- Cuts grass on a robotic mower. Three swing freely under a disc at 2,500 rpm, which may turn either way.
- Pivot: a screw shoulder 5.9 mm across and 1.2 long, 52.5 mm from the disc's axis, with an 11 mm head below.
- The tips must sweep a circle of 160 mm.
- Struck by twigs and stones, a blade must swing back under the disc, which is 126 mm across, with nothing left outside its edge.
- Wet grass, soil, fertiliser. The owner replaces blades several times a season.
- 300,000 a year for new machines, spares not counted.

Thin and light is the aim: a small blade gives little of a blow and is cheap to replace. I blank it from 0.6 mm strip, 35 × 18 mm. 420 stainless can be hardened for an edge and still resists wet grass.

The tip lies 27 mm from the hole's centre, so its corners run at √(79.5² + 9²) = 80 mm. The other end lies 8 mm behind the centre. Folded back, its corners reach only 61 mm, inside the disc's 63.

The hole is 6.2 mm, 0.3 over the shoulder, and the shoulder is twice as long as the blade is thick, so it swings freely even when dirty. The blade weighs 2.6 g and pulls with 0.0026 × 262² × 0.0625 = 11 N. Over the 6 mm² beside the hole that is under 2 MPa, so strikes matter, not speed.

Both long edges are ground at 20° down to a 0.1 mm land, one for each direction.

The part in build123d (millimetres):

```python
"""Blade. A razor blade, ground along both long edges, so that the disc can run either way."""

import math
from build123d import *

BLADE_LENGTH, BLADE_WIDTH, BLADE_THICK, BLADE_EYE, BLADE_HOLE, BLADE_BEVEL = 35, 18, 0.6, 8, 6.2, 20
BLADE_CORNER, BLADE_LAND = 0.8, 0.1

half, land = BLADE_WIDTH / 2, BLADE_LAND
run = (BLADE_THICK - land) / math.tan(math.radians(BLADE_BEVEL))
with BuildPart() as blade:
    with BuildSketch():
        with Locations((BLADE_LENGTH / 2 - BLADE_EYE, 0)):
            RectangleRounded(BLADE_LENGTH, BLADE_WIDTH, BLADE_CORNER)
        Circle(BLADE_HOLE / 2, mode=Mode.SUBTRACT)
    extrude(amount=BLADE_THICK)
    with BuildSketch(Plane.YZ):
        for side in (1, -1):
            Polygon(*[(side * half, land), (side * half, BLADE_THICK), (side * (half - run), BLADE_THICK)][::side], align=None)
    extrude(amount=BLADE_LENGTH, both=True, mode=Mode.SUBTRACT)

result = blade.part
```
